A reduction gear in a toy's gearbox, one a toy, 60,000 a year. It takes 3.4 to 1 from one neighbour and drives the next at 3.4 to 1. Heights are along its axis, from the face of its lower boss.

- It runs on a fixed 2 mm steel pin, between bosses at 0 and 11.3 mm.
- The driver has 10 teeth of module 0.5, shifted +0.2, at 3.9 to 8.5 mm. Centres are 11.05 mm apart.
- The driver's shaft also carries a disc of 8.8 mm radius at 8.5 to 10.0 mm, with teeth down to 7.4 mm.
- The driven wheel has 34 teeth of module 0.5, shifted -0.2, at 1.0 to 3.5 mm, on centres of 11.05 mm. Above it is a hub of 1.85 mm radius.
- It turns at about 780 rpm and carries up to 12 mN m. The gears are greased.

Two ratios of 3.4 on one pin call for a wheel of 34 teeth and a pinion of 10, moulded together so that no joint carries the torque. Acetal wears well, greased, on steel and on its like.

The wheel is 2.5 mm wide, at 4.1 to 6.6 mm. That fits between the driven wheel below and the crown teeth above, with 0.6 and 0.8 mm to spare. The pinion is shifted out by 0.2 module to thicken its roots, and the wheel in by the same, so centres stay standard. At 12 mN m a pinion tooth carries 12 / 2.5 = 4.8 N.

Above the wheel a slim hub, 3.7 mm across, fills the height to the upper boss and passes the neighbour's disc by 0.4 mm. At the lower end a collar of the same size takes the thrust. It has a gap in which the mould's gate sits 0.6 mm below the running face, so its stub can't rub. The bore is 2.08 mm.

The part in CadQuery (millimetres):

```python
"""Second gear. Its z = 0 lies 1.8 mm above the face of the lower boss; z runs to the upper boss."""

import math
import cadquery as cq

GATE_SUNK = 0.6  # a gate's vestige stays under the face that runs


def toward(start, length, degrees):
    """The point at a length and an angle from another."""
    return (start[0] + length * math.cos(math.radians(degrees)), start[1] + length * math.sin(math.radians(degrees)))


MODULE, SHIFT, BACKLASH = 0.5, 0.2, 0.1  # with all play taken up, the mesh of 10 and 38 teeth, further down the train, keeps a contact ratio of 1.07
PINION = 10
SECOND = 34
WHEEL_FACE = 2.5
SECOND_Z = 2.3
GEAR_BORE = 2.08
GEAR_HUB = 3.7


def spur(teeth, shift, z0, z1):
    """An involute gear of 20 degrees with a tooth on +x; the wheels' teeth are thinned by the backlash."""
    pitch, slope = MODULE * teeth / 2, math.radians(20)
    base, root, tip = pitch * math.cos(slope), pitch + MODULE * (shift - 1.3), pitch + MODULE * (shift + 1)

    def involute(r):
        return math.sqrt(max((r / base) ** 2 - 1, 0)) - math.acos(min(base / r, 1))

    def half(r):
        return math.degrees((math.pi / 2 + 2 * shift * math.tan(slope) - BACKLASH / MODULE * (teeth > PINION)) / teeth + involute(pitch) - involute(r))

    def point(r, way, k):
        return toward((0, 0), r, 360 * k / teeth + way * half(r))

    middle = (base + tip) / 2
    outline = cq.Workplane("XY", origin=(0, 0, z0)).moveTo(*point(root, -1, 0))
    for k in range(teeth):
        outline = (
            outline.lineTo(*point(base, -1, k))
            .threePointArc(point(middle, -1, k), point(tip, -1, k))
            .lineTo(*point(tip, 1, k))
            .threePointArc(point(middle, 1, k), point(base, 1, k))
            .lineTo(*point(root, 1, k))
        )
        if k < teeth - 1:
            outline = outline.lineTo(*point(root, -1, k + 1))
    return outline.close().extrude(z1 - z0)


z = SECOND_Z
low, high = -1.7, 9.4  # each gear runs loose on its pin, between two bosses

hub_high = high - z - WHEEL_FACE
hub = (
    cq.Workplane("XY", origin=(0, 0, z + WHEEL_FACE))
    .circle(GEAR_HUB / 2 + hub_high * math.tan(math.radians(0.5)))
    .extrude(hub_high, taper=0.5)
)
foot = cq.Workplane("XY", origin=(0, 0, low)).circle(GEAR_HUB / 2).extrude(GATE_SUNK)

# the recess for the gate, open at the foot's side and wider toward its end
flare = GATE_SUNK * math.tan(math.radians(5))
gate = (
    cq.Workplane("YZ")
    .polyline([(-0.8, low + GATE_SUNK), (-0.8 - flare, low), (0.8 + flare, low), (0.8, low + GATE_SUNK)])
    .close()
    .extrude(GEAR_HUB)
)

gear = (
    spur(SECOND, -SHIFT, z, z + WHEEL_FACE)
    .union(spur(PINION, SHIFT, low + GATE_SUNK, z))
    .union(hub)
    .union(foot)
    .cut(gate)
)

# the bore, with its lead-in at the end that meets the pin first
gear = gear.faces(">Z").workplane(origin=(0, 0, 0)).hole(GEAR_BORE)
gear = gear.faces(">Z").edges(cq.selectors.RadiusNthSelector(0)).chamfer(0.2)

result = gear
```
